- Steering arm of a skateboard truck: it carries the axle and swings on a kingpin. 100,000 a year.
- Datum: centre of the kingpin eye; z along the kingpin toward the deck, x toward the board's end.
- Kingpin 9.53 mm. Bushings press at z = 1.5 (24.7 mm across) and z = -1.5 (21.5 mm).
- Below: a 20 mm washer at z = -10.5 to -13.2, then a nut and the kingpin's tip, down to z = -21.3. A 9/16 inch socket must reach the nut.
- A soft cup, bore 9.6 mm, holds a ball centred at x = 43.4, z = 16.2. Its axis leans 28° from z, top toward +x.
- Axle: steel, 7.94 mm, knurled inside the arm to either side of the kingpin, across the board at x = 18.5, z = -21.9. Wheel washers, 12 mm across, bear at y = ±56; the wheels' 23 mm mouths reach 3.7 mm inboard of that.
- Swings ±27° about the eye-to-ball line, tipping the eye 25° on the kingpin.
- Loads: 1.1 kN sideways on the ball; 1.5 kN on the axle from a kerb.

A shape that joins eye, ball and axle at odd angles, 100,000 times a year, is die cast in aluminium A380 round the finished axle, which needs no fastening then.

- **Stem:** a 9.5 mm pin with a ball end. Alone it would see 1,100 × 15 / 84 mm³ = 196 MPa where it meets the body, above A380's yield of about 160. Gussets 5.6 mm thick spread into the wings on both sides.
- **Eye:** 31 mm across, with a 3 mm web between two bushing seats. The 14 mm hole lets the web tip 25° without touching the kingpin.
- **Bowl:** below the eye, about 24 mm wide fore and aft and wider across, so washer and nut swing free and a socket fits. It leaves 2.4 mm of metal over the axle.
- **Arch:** a 10 mm radius leads the cheeks beside the bowl into the eye.
- **Pockets:** two, in the outward face, keep the walls even.

The wings taper to ends about 14 mm across, which fit inside the wheels' mouths.

The part in CadQuery (millimetres):

```python
"""Hanger."""

from math import acos, atan2, cos, radians, sin, sqrt, tan
import cadquery as cq

INCH = 25.4
AXLE_DROP = 53
RAKE = 14  # kingpin and stem lean this far from upright, opposite ways
SEAT = (-27, 0, -21)
BALL = (15, 0, -10)  # centre of the pivot ball; like SEAT, it is measured from the deck's underside above the axle, with z upright
DRAFT = 3
WALL = 3
CAST_R = 1
SOCKET_SINK = 6
CUP_T = 1.21
BARREL_D, BARREL_H = 25, 13
BUSHING_EDGE = 0.5
SEAT_PLAY = 0.2
BALL_D = 9.5
EYE_D, EYE_H = 31, 8
HANGER_W, EYE_HOLE, EYE_WEB = 112, 14, 3
BEAM_R, BEAM_END_R, LOBE_R, GATE_LAND = 8, 7, 3.6, 0.3
FRONT_X, BACK_X = -7, 36  # reach of the body toward the eye and toward the stem
WINGS = [(1, 1), (1, 0.92), (0.94, 0.74), (0.64, 0.55), (0.38, 0.38), (0.22, 0.24), (0.13, 0.14), (0.07, 0.08), (0.03, 0.03), (0, 0)]
STEM_STEP, STEM_ROWS = 4.4, [(5.1, 5.3, 4.9), (6.5, 5.8, 4.8), (9.3, 6.1, 4.7), (12.6, 6.1, 4.5), (15, 5.7, 4.3), (15.3, 4.8, 3.9), (13, 3.3, 3.2), (8.5, 1.2, 2.4)]
GUSSET_T, GUSSET_ROWS = 5.6, [(6, 4.4), (15, 7.8), (25, 14.5)]  # beside the stem: depth below the ball and half width
BOWL = [(-EYE_WEB / 2, 10.5, 10.5), (-1.9, 10.9, 10.9), (-3.4, 11, 11), (-3.8, 11.7, 15.5), (-12, 11.9, 19), (-33, 12.2, 22)]
ARCH_X, ARCH_Z, ARCH_R, ARCH_LEAN = 1, -3.6, 10, 20  # the cheeks beside the bowl run into the eye in an arch
POCKET_FLOOR, POCKET = 10, [(3.2, -13.8), (31, -14.8), (8, -4.2), (3.2, -2.6)]  # cored for an even wall
AXLE_D = 5 / 16 * INCH
KINGPIN = cq.Location(SEAT, (0, 1, 0), -RAKE)
SOCKET = cq.Location(BALL, (0, 1, 0), RAKE)
EYE_AT = CUP_T + BARREL_H + EYE_WEB / 2
EYE = KINGPIN * cq.Location((0, 0, -EYE_AT))
AXLE = EYE.inverse * cq.Location((0, 0, -AXLE_DROP), (1, 0, 0), 90)
STEM = EYE.inverse * SOCKET


def on_stem(x, z):
    """A workplane square to the stem."""
    return cq.Workplane(cq.Plane(STEM * cq.Location((x, 0, z))))


def loft(sections, ruled=False):
    return cq.Workplane(obj=cq.Solid.makeLoft(sections, ruled))


def bowl(wall=0):
    return loft([cq.Workplane("XY", origin=(0, 0, z)).ellipse(x + wall, y + wall).val() for z, x, y in BOWL], ruled=True)


def arch():
    """The room under the eye, right across the hanger."""
    foot = ARCH_Z - EYE_D
    return (
        cq.Workplane("XZ")
        .polyline([(-EYE_D, ARCH_Z), (-EYE_D, foot), (ARCH_X + EYE_D * tan(radians(ARCH_LEAN)), foot), (ARCH_X, ARCH_Z)])
        .close()
        .extrude(HANGER_W / 2, both=True)
        .edges(cq.selectors.NearestToPointSelector((ARCH_X, 0, ARCH_Z)))
        .fillet(ARCH_R)
    )


def hanger_pockets():
    """Two pockets in the outward face, beside the rib under the stem."""
    floor = cq.Sketch().polygon([*POCKET, POCKET[0]]).vertices().fillet(1.2)
    return (
        cq.Workplane("YZ", origin=(POCKET_FLOOR, 0, 0))
        .placeSketch(floor)
        .extrude(BACK_X, taper=-1.5)
        .mirror("XZ", union=True)
        .cut(bowl(WALL))
    )


axle_x, _, axle_z = AXLE.toTuple()[0]
axle, last = cq.Vector(axle_x, axle_z), len(WINGS) - 1
beam, beam_front, beam_back = axle - cq.Vector(0, 0.5), axle - cq.Vector(BEAM_END_R, 0), axle + cq.Vector(BEAM_END_R, 0)

# Body: each section is a belt round three circles, toward the eye, on the axle and toward the stem
belts = []
for k in range(-last, last + 1):
    front, back = WINGS[abs(k)]
    r_front, r_back, r_beam = (BEAM_END_R - 0.5 + (r - BEAM_END_R + 0.5) * sqrt(share) for r, share in ((LOBE_R, front), (LOBE_R, back), (BEAM_R, back)))
    circles = [
        (beam_front + (cq.Vector(FRONT_X, 0) - beam_front) * front + cq.Vector(r_front, 0), r_front),
        (beam, r_beam),
        (beam_back + (cq.Vector(BACK_X, 0) - beam_back) * back - cq.Vector(r_back, 0), r_back),
    ]
    flanks = []
    for (p, r), (q, s) in zip(circles, circles[1:] + circles[:1]):
        way = q - p
        angle = atan2(way.y, way.x) - acos((r - s) / way.Length)
        out = cq.Vector(cos(angle), sin(angle))
        flanks.append((p + out * r, q + out * s))
    start = flanks[0][0]
    belt = cq.Workplane("XZ", origin=(0, -k * HANGER_W / 2 / last, 0)).moveTo(start.x, start.y)
    for (_, a), (b, _) in zip(flanks, flanks[1:] + flanks[:1]):
        belt = belt.lineTo(a.x, a.y).tangentArcPoint((b.x, b.y), relative=False)
    belts.append(belt.wire().val())
hanger = loft(belts)

# flat where the gate is trimmed
gate = cq.Workplane("XY", origin=(0, 0, beam.y - BEAM_R + GATE_LAND)).rect(2 * HANGER_W, 2 * HANGER_W).extrude(-HANGER_W)
hanger = hanger.cut(gate).cut(arch())

# Stem: a round pin with a ball end in the cup; outside it flares toward the eye and runs out as a rib
stem = loft([
    on_stem((back - front) / 2, -SOCKET_SINK - k * STEM_STEP).ellipse((back + front) / 2, half).val()
    for k, (front, back, half) in enumerate([(BALL_D / 2,) * 3, *STEM_ROWS])
])
pin = on_stem(0, -SOCKET_SINK).circle(BALL_D / 2).extrude(SOCKET_SINK)
ball = on_stem(0, 0).sphere(BALL_D / 2, angle1=0)
hanger = hanger.union(stem).union(pin).union(ball)

# Gussets: they sweep from the stem into the wings, and carry its side load when one wheel is stopped
gussets = loft([on_stem(0, -depth).ellipse(GUSSET_T / 2, half).val() for depth, half in GUSSET_ROWS])
hanger = hanger.union(gussets)

# Eye with its two bushing seats
top = (EYE_D - EYE_H * tan(radians(DRAFT))) / 2, EYE_H / 2
rim = (
    cq.Workplane("XZ")
    .polyline([(0, -top[1]), (top[0], -top[1]), (EYE_D / 2, 0), top, (0, top[1])])
    .close()
    .revolve(360, (0, 0, 0), (0, 1, 0))
    .edges("<Z or >Z")
    .fillet(CAST_R)
)
r = (BARREL_D + SEAT_PLAY) / 2
seat = (
    cq.Workplane("XZ")
    .polyline([(0, EYE_WEB / 2), (r, EYE_WEB / 2), (r + EYE_H * tan(radians(DRAFT)), EYE_WEB / 2 + EYE_H), (0, EYE_WEB / 2 + EYE_H)])
    .close()
    .revolve(360, (0, 0, 0), (0, 1, 0))
    .edges("<Z")
    .fillet(BUSHING_EDGE)
)
hanger = hanger.union(rim).cut(seat).cut(bowl()).cut(hanger_pockets())
hanger = hanger.cut(cq.Workplane("XY").circle(EYE_HOLE / 2).extrude(HANGER_W, both=True))
hanger = hanger.cut(cq.Workplane(cq.Plane(AXLE)).circle(AXLE_D / 2).extrude(HANGER_W, both=True))

result = hanger
```
